A ring that sets the distance between two fixed blade rows in a turbomolecular pump and surrounds the rotor row between them. It also has to empty the closed space between the ring stack and the casing, which would otherwise give off trapped gas.

- Datum: the top face of the lower blade row. That row's rim is 262 to 276 mm across and 6 mm high, made in two halves that need holding together.
- The ring under that row has a 276 mm step, 2.5 mm high, to centre on.
- The upper blade row sits 13 mm above the datum, with the same rim diameters. The next ring's skirt, 276.1 mm inside and 284 mm outside, comes down to 11 mm and must be centred.
- Rotor blades: 260 mm across, from 1.5 to 11 mm, at 30,000 rpm.
- Casing bore: 285 mm.
- Axial load: about 4 kN.
- Pressure rises from row to row downward.
- Mildly corrosive gas.
- One per pump, 400 a year.

Height matters most here: the body is 13 mm high, which leaves the rotor row 1.5 mm below and 2 mm above.

- **Bore:** 262 mm, 1 mm clear of the blade tips.
- **Skirt:** it reaches 8 mm down, round the two stator halves and 2 mm onto the step of the ring below. It ends 0.5 mm short of that ring's shoulder, so the clamping force goes through the stator rims and holds them.
- **Step:** the top is turned down to 276 mm over 2.5 mm, to centre the next ring's skirt.
- **Vent:** one 2 mm hole through the 11 mm wall, at mid-height of the body. Holes at two levels would let compressed gas return upward behind the stack.
- **Material:** 6061-T6, turned from tube and nickel plated against the gas. The load is small: 4,000 N on the 5,070 mm² top face is 0.8 MPa.

The model, in FreeCAD:

```python
"""Vented spacer."""

import FreeCAD as App
import Part
from FreeCAD import Vector

EDGE = 0.5  # chamfer on turned edges

MID_ROW = (6, 81.5, 40)
STATOR_Z = [266.5, 282.5, 298.5, 314.5, 333.5, 358]
SHROUD_R, RIM_R, STACK_R, STEP, RIM_PLAY = 131, 138, 142, 2, 0.05
SPACER_Z = STATOR_Z[3] + MID_ROW[0]
SPACER_H = STATOR_Z[4] - SPACER_Z
VENT = 2  # empties the gap behind the spacers


def spacer_section():
    """The skirt goes round the stator's rim and centres on the step of the ring below."""
    height, skirt = SPACER_H, MID_ROW[0] + STEP
    return [Vector(r, 0, z) for r, z in [
        (SHROUD_R, 0), (RIM_R + RIM_PLAY, 0), (RIM_R + RIM_PLAY, -skirt), (STACK_R, -skirt), (STACK_R, height - STEP - EDGE),
        (RIM_R, height - STEP - EDGE), (RIM_R, height), (SHROUD_R, height)]]


def chamfered(section):
    """The section's points, with its square outer corners broken."""
    points = []
    for a, b, c in zip(section[-1:] + section[:-1], section, section[1:] + section[:1]):
        back, on = (a - b).normalize(), (c - b).normalize()
        if on.x * back.z - on.z * back.x > 0.999:
            points += [b + back * EDGE, b + on * EDGE]
        else:
            points.append(b)
    return points


def turned(section):
    points = chamfered(section)
    profile = Part.Face(Part.makePolygon(points + points[:1]))
    return profile.revolve(Vector(0, 0, 0), Vector(0, 0, 1), 360)


spacer = turned(spacer_section())
vent = Part.makeCylinder(VENT / 2, STACK_R - SHROUD_R + 2, Vector(0, SHROUD_R - 1, SPACER_H / 2), Vector(0, 1, 0))

result = spacer.cut(vent)
Part.show(result)
```
